Two upright rails form the moving inner mast of a driverless forklift, and a cross-piece must hold them in line below their tops. Their front faces lie in one plane and are 82 mm wide, from 206 to 288 mm either side of the centre line; the load carriage passes 3 mm behind this plane, and lift chains hang some 50 mm ahead of it. Gussets occupy the faces down to 200 mm below the rail tops. A load 100 mm off centre makes the carriage push one rail sideways with 4.1 kN, 65 mm behind its front face, and a 35 mm square stay and a cable channel also need a hold here; 150 are built a year.

Nothing can cross between the rails, because the carriage runs there to full height. The tie therefore lies on the rails' front faces, where a 16 mm plate still leaves the chains over 30 mm.

It is a plain bar of S355, 560 mm long and 36 mm high. The 4.1 kN side push pulls that section with only 7 MPa, but it acts 73 mm behind the bar's middle and so bends it too, with 0.3 kNm. If the bar takes all of that, it adds 195 MPa, which makes 202 against a yield of 355: 16 mm holds, while 12 mm would come close to yield. It ends 8 mm short of the rails' outer edges, which leaves a ledge for a fillet weld at each end. Its top edge is 253 mm below the rail tops, 53 mm under the gussets, with room for the torch between.

The stay and the cable channel are welded to its back, so it needs no holes. It is laser-cut, with 3 mm corners, and coated with the finished inner mast.

The model, in build123d:

```python
"""Middle tie.

x runs across from the centre line, y up from the ground with the forks down (the rail tops are at 2040),
z forward from the rails' front faces.
"""

from build123d import *

CUT = Mode.SUBTRACT
CLEAR = {3: 3.4, 4: 4.5, 5: 5.5, 6: 6.6, 8: 9, 10: 11, 12: 13.5, 16: 17.5}  # ISO 273, medium
INNER_X = 247
INNER_FLANGE = 41
TIE_T = 16
MID_TIE_Z = (1751, 1787)


def rect(x0, x1, y0, y1, r=0, mode=Mode.ADD):
    with Locations(((x0 + x1) / 2, (y0 + y1) / 2)):
        RectangleRounded(abs(x1 - x0), abs(y1 - y0), r, mode=mode) if r else Rectangle(abs(x1 - x0), abs(y1 - y0), mode=mode)


def holes(d, points):
    with Locations(*points):
        Circle(d / 2, mode=CUT)


def make_inner_tie(z0, z1, screws=()):
    with BuildPart() as tie:
        with BuildSketch():
            rect(-INNER_X - INNER_FLANGE + 8, INNER_X + INNER_FLANGE - 8, z0, z1, 3)
            if screws:
                holes(CLEAR[12], screws)
        extrude(amount=TIE_T)
    return tie.part


result = make_inner_tie(*MID_TIE_Z)
```
